Cam and end stop on a test steering wheel's shaft. Coordinates from the shaft's axis, y up, wheel straight ahead.

- Shaft: 20 mm with two flats 16 apart, vertical at rest, that engage over 5 mm. A nut clamps the part against a 26 mm spacer.
- A ball bearing roller, 19 across and 6 wide, rests on the part from above at x = 0. Its arm pivots at (70, 35) and presses it down with 56 N at rest, rising to 102 N when it is lifted 17.
- Wanted: about 0.5 N·m back to centre from the first degree, never above 1.3 N·m.
- Two fixed rubber buffers, 18 across, at (±45, 17) must end the travel at ±90°, with 29 N·m on the wheel.
- A spring stands beyond x = −57, also when it leans at the ends of travel. The arm swings 7 behind the part's front face.
- Indoors, 100 a year.

A return force from the first degree calls for a V, not a smooth dip. Two lobes of 25 mm radius, centred at (±10, −6), meet above the shaft. The roller rests on both. As the wheel turns, one lobe pushes on a line 7.8 mm from the axis: 60 N × 7.8 mm = 0.47 N·m. That lever never exceeds 11.7 mm, so the torque stays near 1.1 N·m at most. The V's 3 mm root radius stays clear of the roller.

A finger 16 mm wide points down and meets a buffer with its flank at ±90°. It is 55 mm long, which clears the spring.

29 N·m on the flats makes about 240 MPa at their edges if the nut's friction is ignored. S235 would have nothing left, so I use 6 mm S355.

The blank is laser cut with stock all round, screwed down through two 6.6 mm holes and milled, because the roller needs a smooth, square track. Then it is zinc plated.

CAD program (CadQuery, mm):

```python
"""Steering lever. A centring cam on the shaft's flats; its two holes hold it on the mill"""

import cadquery as cq

SLAB = 6
CLEAR = {2.5: 2.9, 3: 3.4, 4: 4.5, 5: 5.5, 6: 6.6, 8: 9}  # ISO 273 clearance holes
SHAFT_D = 20
SHAFT_FLATS = 16
LEVER_W, LEVER_L, LOBE_R, LOBE_X, LOBE_DROP, NOTCH_R, LEVER_HOLES = 16, 55, 25, 10, 6, 3, [(-21, -8), (21, -8)]

lever = (
    cq.Workplane("XY")
    .center(0, -LEVER_L / 2)
    .rect(LEVER_W, LEVER_L)
    .extrude(SLAB)
    .edges("|Z")
    .fillet(2)
)
lobe = cq.Workplane("XY").center(LOBE_X, -LOBE_DROP).circle(LOBE_R).extrude(SLAB)

cam = (
    lobe.union(lobe.translate((-2 * LOBE_X, 0, 0)))
    .union(lever)
    .edges(cq.selectors.NearestToPointSelector((0, LOBE_R, SLAB / 2)))
    .fillet(NOTCH_R)
    .edges(
        cq.selectors.BoxSelector(
            (-LEVER_W, -LOBE_DROP - LOBE_R - 1, 1),
            (LEVER_W, -LOBE_DROP - LOBE_R + 1, SLAB - 1),
        )
    )
    .fillet(6)
)

shaft = (
    cq.Workplane("XY")
    .circle(SHAFT_D / 2 + 0.15)
    .extrude(SLAB)
    .intersect(cq.Workplane("XY").rect(SHAFT_FLATS + 0.3, 2 * SHAFT_D).extrude(SLAB))
)
holes = cq.Workplane("XY").pushPoints(LEVER_HOLES).circle(CLEAR[6] / 2).extrude(SLAB)

result = cam.cut(shaft).cut(holes)
```
